An oil diffusion pump hangs from a 6 inch ASA valve by this flange. Distances are from the sealing face.
- Valve: flat face, 193 mm bore, eight 20.5 mm holes on 241.3 mm, straddling the centre lines, for 3/4 inch bolts.
- Seal: one FKM O-ring, 209.1 x 3.53 mm, carried by this flange.
- Body: a neck of 2 mm stainless 304 sheet, 197 mm outside and 193 mm bore, ends 10 mm behind the face. The joint may leave no crevice open to the vacuum.
- Water fittings begin 44 mm behind the face. Nuts and bolt ends must fit in front of them.
- Inside: down to 1e-8 Torr, with silicone oil vapour and traces of dopant gas. Outside: 1 bar.
- The pump weighs up to 35 kg and ships standing on this face, with 5 g knocks.
- 400 a year.

The valve settles the bore and the bolt holes, which leaves the seal and the body joint to design. The ring is cut from 304 plate, the neck's own metal, and turned all over to 279.4 mm outside and 19 mm thick. That leaves 25 mm for nuts and bolt ends.

The O-ring groove is 2.7 mm deep and squeezes the cord by 0.83 / 3.53 = 24%. Its inner wall, 208.6 mm across, lies just inside the ring's bore, because the outside air pushes the ring inward. The groove's outer edge is at 217.8 mm, only 1.5 mm from the bolt holes, so there is no room for a wider one.

The neck enters a socket from the back, 9 mm deep and 0.35 mm loose on the diameter to accept a sheet metal piece. It is welded from the bore, which closes the crevice on the vacuum side. The 10 mm of metal in front keeps the bead away from the sealing face.

CAD program (CadQuery, mm):

```python
"""Inlet flange."""

import cadquery as cq

WELD_PLAY = 0.35  # on the diameter, where spun, cut or drawn pieces are welded in
INLET_D, INLET_T, INLET_PCD, INLET_HOLE, INLET_HOLES = 279.4, 19, 241.3, 20.5, 8
INLET_SOCKET = 9
INLET_GROOVE = (213.2, 4.6, 2.7)
BODY_R = 98.5
WALL = 2
BORE_R = BODY_R - WALL


def ring(outside, bore, height):
    return cq.Workplane("XY").circle(outside / 2).circle(bore / 2).extrude(height)


d = INLET_D
thickness = INLET_T
bore = 2 * BORE_R
socket_d = 2 * BODY_R + WELD_PLAY
socket = INLET_SOCKET
circle = INLET_PCD
hole = INLET_HOLE
holes = INLET_HOLES
mean, width, depth = INLET_GROOVE

result = (
    cq.Workplane("XY")
    .circle(d / 2)
    .extrude(thickness)
    .edges("%CIRCLE")
    .chamfer(0.8)
    .faces(">Z")
    .workplane(origin=(0, 0, thickness))
    .cboreHole(bore, socket_d, socket)
    .polarArray(circle / 2, 180 / holes, 360, holes)
    .hole(hole)
    .cut(ring(mean + width, mean - width, depth))
)
```
